- Upright in a drone's welded side frame; it joins a brace above to a plug-in landing leg below.
- Datum: the brace's axis where the upright meets it, z up.
- Brace: aluminium tube, 18 mm outside, running along y.
- Rail: aluminium tube, 18 mm, whose notched end is welded to the upright's side at z = -120, 30 degrees from the brace in plan.
- Leg: tube 20 mm outside, entering from below up to z = -80. It is straight down to z = -139, then bends away. It has a 4.5 mm cross hole at z = -96, along x.
- The leg must slide in by hand after the frame is welded, and come out for repair.
- Hard landing: 207 N upward, and 35 N m of bending from the leg.
- Volume: 800 a year. Outdoors, washed daily.

Brace and rail are welded aluminium tube, so the upright is too: 6061-T6, 24 x 2 mm, sawn 136 mm long. It ends 3 mm before the leg's bend begins. A hole saw notches the top to the brace's 18 mm, which gives the weld a close fit.

The tube's own 20 mm bore would not take a 20 mm leg after welding has pulled it. So the lower 60 mm are reamed to 20.5 mm once the frame is welded, and the 4.5 mm cross hole is drilled in the same jig. The leg then has 56 mm of engagement, and a 0.75 mm chamfer leads it in.

Reaming leaves a 1.75 mm wall. 35 N m over a section modulus of 635 mm³ is 55 MPa, which allows for metal softened by the nearby rail weld. Powder coat protects the outside.

The model, in build123d:

```python
"""Post."""

from math import radians, tan
from build123d import *

CLEAR = {3: 3.4, 4: 4.5, 5: 5.5, 6: 6.6}
BRACE_D = 18
POST_D = 24
POST_WALL = 2
POST_L = 136
POST_BOLT = 96
POST_BORE, POST_BORE_L, POST_LEAD_IN = 20.5, 60, 0.75  # bored after welding
UP = (Align.CENTER, Align.CENTER, Align.MIN)


def slope(angle):
    return tan(radians(angle))


def outline(points, plane=Plane.XY, radius=0):
    """A closed sketch through the points, with rounded corners if a radius is given."""
    with BuildSketch(plane) as sketch:
        Polygon(*points, align=None)
        if radius:
            fillet(sketch.vertices(), radius)
    return sketch.sketch


def rod(d, start, end, mode=Mode.ADD):
    """A cylinder between two points of the part that is being built."""
    way = Vector(end) - Vector(start)
    with Locations(Plane(origin=start, z_dir=way)):
        Cylinder(d / 2, way.length, align=UP, mode=mode)


def bore(d, start, end):
    rod(d, start, end, Mode.SUBTRACT)


def blind_hole(d, start, way, depth):
    """A drilled hole that ends in the drill's 118 degree point."""
    plane = Plane(origin=start, z_dir=way)
    section = outline([(0, -5), (d / 2, -5), (d / 2, depth), (0, depth + d / 2 * slope(31))], Plane.XZ)
    revolve(plane * section, Axis(start, way), mode=Mode.SUBTRACT)


def tube(d, wall, start, end):
    rod(d, start, end)
    bore(d - 2 * wall, start, end)


with BuildPart() as post:
    tube(POST_D, POST_WALL, (0, 0, 0), (0, 0, -POST_L))
    bore(BRACE_D, (0, -POST_D, 0), (0, POST_D, 0))  # notched for the brace
    blind_hole(POST_BORE, (0, 0, -POST_L), (0, 0, 1), POST_BORE_L)
    chamfer(post.edges().group_by(Axis.Z)[0].sort_by(SortBy.RADIUS)[0], POST_LEAD_IN)
    bore(CLEAR[4], (-POST_D, 0, -POST_BOLT), (POST_D, 0, -POST_BOLT))

result = post.part
```
